- Hangs a robot's front axle on its steering bush and turns with it.
- Post: stainless, thread M17 × 1, 5 mm long above a shoulder, of which the lowest 1.6 mm are an undercut of 15.6 mm. The shoulder lies 0.1 mm above the bush's flange.
- Bush flange: 18 mm bore, 26 mm outside.
- A magnetic code ring, 23.6 mm bore, 25.8 mm outside and 3.4 mm high, must sit round this part and turn with it.
- All of it turns in a round well of 26.4 mm; tools reach it only from above.
- Pull along the post: up to 820 N.
- Slow turning, 40° each way; greased, sealed from water.
- 60 a year.

The well leaves no room for spanner flats, so the nut is round and has two holes on its top face, 1.5 mm across and 2.5 mm deep, for a pin spanner.

Phosphor bronze suits three things here: it does not gall on a stainless thread, it slides on the bush's flange, and it is non-magnetic under the code ring. It is turned and tapped in one piece.

The outside is 23.56 mm, a sliding fit for the ring, which is glued on. The height of 5 mm uses the whole thread and leaves the ring's 3.4 mm clear of the flange.

Drawn tight on the shoulder, the nut sets the 0.1 mm of play by itself. The flange drags on it at every turn and could unscrew it, so it goes on with medium threadlocker, on a thread free of grease. Its face covers about 180 mm² of the flange, so 820 N presses with 4.5 MPa.

The model, in CadQuery:

```python
"""Steering nut. Drawn tight on the post's shoulder with a pin spanner, it hangs the axle on the upper bush's flange and carries the code ring."""

import cadquery as cq

POST_THREAD = 17
NUT_D, NUT_H, NUT_PCD, SPANNER_D, SPANNER_DEPTH = 23.6, 5, 20.3, 1.5, 2.5

NUT_R = NUT_D / 2 - 0.02
NUT_HOLES = [(0, NUT_PCD / 2), (0, -NUT_PCD / 2)]

nut = (
    cq.Workplane("XY")
    .circle(NUT_R)
    .circle(POST_THREAD / 2)
    .extrude(NUT_H)
)

nut = nut.cut(
    cq.Workplane("XY", origin=(0, 0, NUT_H))
    .pushPoints(NUT_HOLES)
    .circle(SPANNER_D / 2)
    .extrude(-SPANNER_DEPTH)
)

result = nut
```
